A small delivery vehicle's two axles swing on balls held by lugs. This cross piece carries those lugs at each end of the battery bay. One part must serve both ends. Datum: its middle, x toward the axle, y along it, z up.

- Welded between two posts, 40 mm wide, whose facing sides are at y = ±400.
- Front use: lugs at y = ±33, for a ball at x = 57, z = -18.
- Rear use: lugs 33 mm either side of balls at y = ±150, x = 57, z = 0. Lug feet need 32 mm of flat height.
- Worst load, front braking: 1.9 kN along x and 1.8 kN along z, at mid-length.
- Clips for hoses and leads sit on top, each held by a 4.2 mm tapping screw: front at y = 204, 36, -4 and -172; rear at 204, -69, -99, -129, -172, -213 and -251.
- Road spray; 400 a year.

The load comes at mid-span from two directions, so a square tube suits it: equally stiff both ways, with flat faces for posts, lugs and clips. I take 40 x 40 x 2 in S235, 800 mm long, which fills the gap between the posts and matches their width.

If the ends only rested on the posts, 1.9 kN would bend it with 380 N m and 1.8 kN with 360 N m. On a section modulus of 3.5 cm³ that adds up to about 210 MPa at a corner, below the yield of 235. Welded ends lower it.

The corner radius of 4 leaves 32 mm of flat, just what a lug's foot needs.

The tube is sawn square and drilled in a jig. All nine clip positions get a 3.3 mm pilot hole through the top wall, so the same piece fits front and rear; the unused holes cost less than a second part number.

Those unused holes, five in front and two at the rear, face up and let road spray in. The posts close the tube's ends, so without a drain water would stand in it and rust its 2 mm wall from inside. Two 8 mm holes through the bottom wall, at y = ±380, let it out. So near the posts, the load bends the tube at most half as hard as I reckoned for mid-length, and it can spare the metal.

CAD program (build123d, mm):

```python
"""Pivot member."""

from functools import cache
from build123d import *

TUBE = 40
TUBE_WALL = 2
TUBE_R = 4
FRAME_Y = 440
LANES = {"hose": 188, "servo": -20, "absolute": 20, "U": -85, "V": -115, "W": -145, "parking": -229, "encoder": -267}  # where leads cross a pivot member to their axle
LANE_SCREW = 16
PILOT = 3.3
WEEP_D, WEEP_Y = 8, 380
X, Y, Z = Vector(1, 0, 0), Vector(0, 1, 0), Vector(0, 0, 1)
SIGNS = (1, -1)


def at(x, y, z, axis=Z, across=None):
    """A place whose z runs along axis."""
    axis = Vector(axis).normalized()
    return Plane((x, y, z), x_dir=across or (Y if abs(axis.X) > 0.9 else X - axis * axis.X), z_dir=axis).location


def rod(d, z0, z1, place=Location()):
    return place * Solid.make_cylinder(d / 2, z1 - z0, Plane.XY.offset(z0))


def holes(places, d, depth, above=0):
    add([rod(d, -depth, above, place) for place in places], mode=Mode.SUBTRACT)


def box_tube(plane, w, h, length, wall=TUBE_WALL, radius=TUBE_R):
    with BuildPart() as part:
        with BuildSketch(plane):
            RectangleRounded(w, h, radius)
            RectangleRounded(w - 2 * wall, h - 2 * wall, radius - wall, mode=Mode.SUBTRACT)
        extrude(amount=length / 2, both=True)
    return part.part


INNER_Y = FRAME_Y - TUBE


def cross_tube(length, pilots=(), d=PILOT, way=-Z):
    with BuildPart() as part:
        add(box_tube(Plane.ZX, TUBE, TUBE, length))
        if pilots:
            holes([at(0, y, way.Z * TUBE / 2, way) for y in pilots], d, 4)
    return part.part


@cache
def make_pivot_member():
    """The posts close its ends; it drains underneath."""
    with BuildPart() as part:
        add(cross_tube(2 * INNER_Y, [y + LANE_SCREW for y in (*LANES.values(), -LANES["hose"])], way=Z))
        holes([at(0, s * WEEP_Y, -TUBE / 2, -Z) for s in SIGNS], WEEP_D, 4)
    return part.part


result = make_pivot_member()
```
